- Drives a short ANSI 25 chain from a gearmotor in a wearable ankle drive.
- Chain: pitch 6.35 mm, bush 3.3, inside width 3.18; plates 5.8 high, outermost faces 3.1 mm from the chain's mid-plane.
- Bearings: one on each side, bore 9 mm, 5 wide, near faces 4.5 mm from that mid-plane. Inner rings are 11.5 mm outside.
- Gearbox shaft: 5.96 mm diameter with flats 4.46 across. It enters from one side and ends 9 mm past the mid-plane. It may carry no side load.
- Torque 7.1 N m at peak, both ways, at every step; the chain must then pull at least 830 N.
- Must come off without a puller. Greased, dry, inside a vented pack.
- 200 a year.

Chain pull sets the tooth count. Eight teeth give a pitch radius of 8.30 mm and 7.1 / 0.0083 = 855 N. Nine would give about 765 N, too little. With seven, the chain's plates would run into a 9 mm hub; with eight they clear it by about 0.27 mm.

The hub is 19 mm long and runs in both bearings, so they share the pull. Collars 10.5 mm across stop 0.1 mm short of each bearing and touch only its inner ring. They begin 3.4 mm out, clear of the chain's plates.

The bore copies the shaft's two flats with 0.04 mm of play. It passes torque, lets the shaft float and slides off by hand. The wall round it is only 1.5 mm at its thinnest and the flats try to spread it, so I use 42CrMo4 bar sold at 30 HRC, which needs no later hardening.

Both journals are turned in one chucking to run true. A bearing's bore may be up to 0.008 mm under its 9 mm, so a hub of 9.00 mm could stick there and need a puller. The journals are therefore turned to 8.98 to 8.99 mm, which leaves at least 0.002 mm of play and slides out by hand; the program draws the middle, 8.985 mm. The teeth are then milled and the bore broached.

CAD program (OpenSCAD, mm):

```openscad
// Sprocket. Its hub runs in a bearing on each side of the chain, and its collars keep it between them. The gearbox's shaft floats in the greased bore and gives only torque.

$fn = 96;

LEAD_IN = 0.3;
PITCH = 6.35;
TEETH = 8;
SPROCKET_D = 18;
SPROCKET_T = 2.8;
SEAT_R = 1.7;
SHAFT_D = 6;
SHAFT_FLATS = 4.5;
// the hub, 8.98 to 8.99, slides in 9 mm bearings; the chain's plates run between the collars
SPROCKET_HUB_D = 8.985;
SPROCKET_HUB_L = 19;
HUB_COLLAR_D = 10.5;
HUB_COLLAR_X = [3.4, 4.4];
CHAIN_R = PITCH / 2 / sin(180 / TEETH);
eps = 0.01;

// Roller seats joined by flanks that are struck from the neighbouring seat.
module sprocket_outline() {
    step = 360 / TEETH;
    intersection() {
        difference() {
            union() {
                circle(CHAIN_R, $fn = TEETH);
                for (k = [0 : TEETH - 1])
                    intersection() {
                        rotate(step * k) translate([CHAIN_R, 0]) circle(PITCH - SEAT_R);
                        rotate(step * (k + 1)) translate([CHAIN_R, 0]) circle(PITCH - SEAT_R);
                    }
            }
            for (k = [0 : TEETH - 1])
                rotate(step * k) translate([CHAIN_R, 0]) circle(SEAT_R);
        }
        circle(d = SPROCKET_D);
    }
}

// The section of the bore.
module flatted() {
    intersection() {
        circle(d = SHAFT_D);
        square([SHAFT_FLATS, 2 * SHAFT_D], center = true);
    }
}

r = SPROCKET_HUB_D / 2;
collar = HUB_COLLAR_D / 2;
inner = HUB_COLLAR_X[0];
outer = HUB_COLLAR_X[1];
end = SPROCKET_HUB_L / 2;
half = [
    [r, inner], [collar, inner], [collar, outer], [r, outer],
    [r, end - LEAD_IN], [r - LEAD_IN, end], [0, end]
];

difference() {
    union() {
        linear_extrude(SPROCKET_T, center = true) sprocket_outline();
        rotate_extrude()
            polygon(concat(half, [for (i = [len(half) - 1 : -1 : 0]) [half[i][0], -half[i][1]]]));
    }
    linear_extrude(SPROCKET_HUB_L + 2 * eps, center = true) flatted();
    for (a = [0, 180])
        rotate([a, 0, 0])
            translate([0, 0, -end - eps])
                cylinder(h = SHAFT_D / 2 + LEAD_IN + eps, r1 = SHAFT_D / 2 + LEAD_IN + eps, r2 = 0);
}
```
